Two tapered roller bearings carry the output shaft of a steering gearbox. This part sets their play and keeps it set. It also gives the shaft seal something to run on.

Measure up from the upper bearing's inner ring, whose back face is the datum. The shaft is 35 mm with an M35 × 1.5 thread from 1.5 to 11.5. A 45 × 58 × 5 lip seal sits around it from 0 to 5, in a housing that ends at 5. A pinion comes down on the shaft's shoulder at 11.5 afterwards and covers everything below it.

The bearings are adjusted until they drag with 0.5 N·m. At peak torque the inner ring pushes up with about 3 kN. Grease inside, workshop dust outside. 400 a year.

The adjustment must be fine and then stay put, so I make a nut for the shaft's thread. Its lower neck is 45 mm across and is the seal's running surface. That saves a separate sleeve, but the neck must be true to the thread. I turn thread and thrust face in one chucking and plunge grind the neck. 42CrMo4 gives the lip a firmer track than plain mild steel.

Above the housing the nut widens to 54 mm, starting 0.5 mm clear of it and ending 0.5 mm below the pinion. This collar shields the seal from falling dust. It also gives room for two 4 mm spanner holes in its top, used before the pinion goes on, and for a radial M3 set screw that locks the thread.

About 9.5 mm of thread is engaged. Under 3 kN its shear stress is below 10 MPa.

The part in build123d (millimetres):

```python
"""Output nut; z points up, and the back face of the upper bearing's inner ring, the brief's datum, is at z = 7."""

import math
from collections import namedtuple
from build123d import *

Turned = namedtuple("Turned", "outside inside grooves", defaults=((), ()))
Holes = namedtuple("Holes", "kind d depth at way through head pitch", defaults=("+Z", False, None, None))
Taper = namedtuple("Taper", "bore outside width cup")
WAYS = {"+X": (1, 0, 0), "-X": (-1, 0, 0), "+Y": (0, 1, 0), "-Y": (0, -1, 0), "+Z": (0, 0, 1), "-Z": (0, 0, -1)}
PITCH = {3: 0.5, 4: 0.7, 5: 0.8, 6: 1, 8: 1.25, 10: 1.5}


def polar(radius, angle):
    return radius * math.cos(math.radians(angle)), radius * math.sin(math.radians(angle))


def bolt_circle(pcd, count, start, z, centre=(0, 0)):
    spots = [polar(pcd / 2, start + 360 * k / count) for k in range(count)]
    return [(centre[0] + x, centre[1] + y, z) for x, y in spots]


PLATE_T = 12
T32907 = Taper(35, 55, 14, 11.5)
OUTPUT_SEAL = (45, 58, 5)
PINION_LOW = 18.5
UPPER_CONE_Z = 7
OUTPUT_NUT_D, OUTPUT_NUT_LOW, OUTPUT_NUT_TOP = 54, PLATE_T + 0.5, PINION_LOW - 0.5
OUTPUT_NUT = Turned([(OUTPUT_SEAL[0], UPPER_CONE_Z, 0.5), (OUTPUT_SEAL[0], OUTPUT_NUT_LOW), (OUTPUT_NUT_D, OUTPUT_NUT_LOW, 0.3), (OUTPUT_NUT_D, OUTPUT_NUT_TOP, 0.3)],
                    [(T32907.bore, UPPER_CONE_Z), (T32907.bore, OUTPUT_NUT_TOP)])
SPANNER_HOLES = Holes("drill", 4, 3, bolt_circle(46, 2, 90, OUTPUT_NUT_TOP))
NUT_SCREW = (3, 8)
NUT_SCREW_TAP = Holes("tap", NUT_SCREW[0], (OUTPUT_NUT_D - T32907.bore) / 2 + 1, [(OUTPUT_NUT_D / 2, 0, (OUTPUT_NUT_LOW + OUTPUT_NUT_TOP) / 2)], "+X", True)
HIGH = (Align.CENTER, Align.CENTER, Align.MAX)


def broken(outline, start, end):
    """An outline with its chamfers cut; start and end are the diameters to which its end faces run."""
    ring = [(start, outline[0][1]), *outline, (end, outline[-1][1])]
    points = []
    for before, corner, after in zip(ring, ring[1:], ring[2:]):
        if len(corner) == 2:
            points.append(corner)
            continue
        for other in (before, after):
            run = math.hypot((other[0] - corner[0]) / 2, other[1] - corner[1])
            points.append(tuple(c + (o - c) * corner[2] / run for c, o in zip(corner[:2], other)))
    return points


def outlines(shape):
    outside = broken(shape.outside, 0, 0)
    inside = broken(shape.inside, shape.outside[0][0], shape.outside[-1][0]) if shape.inside else []
    return outside, inside


def is_inner_groove(shape, groove):
    _, low, high = groove
    wall = lambda line: next((a[0] for a, b in zip(line, line[1:]) if a[1] <= (low + high) / 2 <= b[1]), 0)
    return abs(wall(shape.inside) - groove[0]) < abs(wall(shape.outside) - groove[0])


def radial_face(points):
    return Face(Wire.make_polygon([(d / 2, 0, z) for d, z in points]))


def half_section(shape):
    outside, inside = outlines(shape)
    low, high = outside[0][1], outside[-1][1]
    if not inside:
        inside = [(0, low), (0, high)]
    elif inside[0][1] > low:
        inside = [(0, low), *inside]
    face = radial_face(outside + inside[::-1])
    for groove in shape.grooves:
        floor, start, end = groove
        mouth = floor + (-12 if is_inner_groove(shape, groove) else 12)
        face -= radial_face([(floor, start), (mouth, start), (mouth, end), (floor, end)])
    return face


def mouth(point, way):
    return Location(Plane(point, z_dir=WAYS[way]))


def tap_drill(d, pitch=None):
    return round(d - (pitch or PITCH[d]) + 0.01, 1)


def ream_drill(d):
    return round(d - 0.2, 1)


def drilled_depth(holes):
    """How deep the drill's full diameter goes before the tap or the reamer."""
    if holes.through or holes.kind == "drill":
        return holes.depth
    return holes.depth + (2.5 * PITCH[holes.d] if holes.kind == "tap" else 1)


def drill(*rows):
    for holes in rows:
        with Locations(*(mouth(point, holes.way) for point in holes.at)):
            Cylinder(holes.d / 2, holes.depth, align=HIGH, mode=Mode.SUBTRACT)
            if drilled_depth(holes) > holes.depth:
                Cylinder((tap_drill(holes.d) if holes.kind == "tap" else ream_drill(holes.d)) / 2, drilled_depth(holes), align=HIGH, mode=Mode.SUBTRACT)
            if isinstance(holes.head, tuple):
                Cylinder(holes.head[0] / 2, holes.head[1], align=HIGH, mode=Mode.SUBTRACT)
            elif holes.head:
                Cone(holes.d / 2, holes.head / 2, (holes.head - holes.d) / 2, align=HIGH, mode=Mode.SUBTRACT)


def turned(shape, *holes):
    with BuildPart() as piece:
        revolve(half_section(shape), Axis.Z)
        drill(*holes)
    return piece.part


result = turned(OUTPUT_NUT, SPANNER_HOLES, NUT_SCREW_TAP)
```
